Each of a drone's four rotors has two folding blades, and this part lies between them and the motor.

Requirements, from the motor's axis and the flat top of its bell:
- The bell's top is 19 mm across. A 3 mm shaft stands 2.5 mm out of it and should be covered.
- Two shoulder screws, 8 mm to each side of the axis, seat on the bell. Their shoulders are 4 mm across and 3.7 mm long.
- Each screw also holds a blade's eye, 9.4 mm across and 2.2 mm thick, which must swing freely with 0.2 mm of total end play.
- The part supports the eyes and stays centred up to 9,000 rpm. The blades' pull of 100 N each goes through the screws into the bell.
- Outdoor use; 400,000 a year.

The shoulder's length settles the thickness: 3.7 - 2.2 - 0.2 = 1.3 mm.

In plan it is a slot shape, 25 x 12 mm. The bell's top ends only 1.5 mm beyond each pivot, so about a third of an eye lying on it would be unsupported. The hub reaches 12.5 mm from the axis and carries nearly the whole eye.

A 3.1 mm blind bore centres it on the shaft. The screw holes are 4.3 mm, loose enough that they do not fight the bore. Over the shaft stands a closed boss, 6 mm across and 3.4 high. The eyes come within 8 - 4.7 = 3.3 mm of the axis, so the boss clears them by 0.3 mm.

Glass-filled nylon stays stiff at this thickness and stands the rubbing of the eyes. All features lie along one axis, so a plain two-plate mould makes it.

The model, in build123d:

```python
"""Propeller hub."""

import math
from build123d import *

DRAFT = 1.0
BLADE_PIVOT = 8  # from the motor's shaft
SHAFT_D = 3
HUB_SIZE = (25, 12)
HUB_T = 1.3
BLADE_PIN_D = 4


def lean(height, draft=DRAFT):
    return abs(height) * math.tan(math.radians(draft))


def outline(corners, inset=0, plane=Plane.XY, fall=0):
    """A closed wire through corners (x, y) or (x, y, radius), moved inward by inset; it falls by an angle toward +y."""
    points = [Vector(*c[:2]) for c in corners]
    hand = math.copysign(1, sum(a.cross(b).Z for a, b in zip(points, points[1:] + points[:1])))
    runs = []
    for k, corner in enumerate(corners):
        a, b = (points[k] - points[k - 1]).normalized(), (points[(k + 1) % len(points)] - points[k]).normalized()
        turn = math.atan2(a.cross(b).Z, a.dot(b))
        point = points[k] + Vector(0, 0, hand).cross(a + b) * (inset / (1 + a.dot(b)))
        if len(corner) > 2:
            r = max(corner[2] - inset * hand * math.copysign(1, turn), 0.25)
            reach, bulge = r * abs(math.tan(turn / 2)), r / math.cos(turn / 2) - r
            runs.append([point - a * reach, point + (b - a).normalized() * bulge, point + b * reach])
        else:
            runs.append([point])
    runs = [[plane.from_local_coords((p.X, p.Y, -p.Y * lean(1, fall))) for p in run] for run in runs]
    edges = []
    for run, after in zip(runs, runs[1:] + runs[:1]):
        edges += [Edge.make_three_point_arc(*run)] if len(run) > 1 else []
        edges += [Edge.make_line(run[-1], after[0])] if (run[-1] - after[0]).length > 1e-5 else []
    return Wire(edges)


SIDE = Plane((0, 0, 0), x_dir=(1, 0, 0), z_dir=(0, -1, 0))  # outlines in (x, z), drawn toward -y


def post(at, d, start, end, draft=0, plane=Plane.XY):
    """A round boss or hole, d across at start, that narrows by the draft toward end."""
    base = Plane(plane.from_local_coords((at[0], at[1], start)), x_dir=plane.x_dir, z_dir=plane.z_dir * math.copysign(1, end - start))
    if not draft:
        return Solid.make_cylinder(d / 2, abs(end - start), base)
    return Solid.make_cone(d / 2, d / 2 - lean(end - start, draft), abs(end - start), base)


def turned(profile):
    """A profile in (r, z) revolved about z."""
    return Solid.revolve(Face(outline(profile, plane=SIDE)), 360, Axis.Z)


def cut(*shapes):
    add(list(shapes), mode=Mode.SUBTRACT)


with BuildPart() as hub:
    with BuildSketch():
        SlotOverall(*HUB_SIZE)
    extrude(amount=HUB_T)
    add(turned([(0, HUB_T), (3, HUB_T), (2.9, HUB_T + 3.4, 0.8), (0, HUB_T + 3.4)]))
    cut(post((0, 0), SHAFT_D + 0.1, -0.1, 3), *[post((x, 0), BLADE_PIN_D + 0.3, -1, 2) for x in (-BLADE_PIVOT, BLADE_PIVOT)])

result = hub.part
```
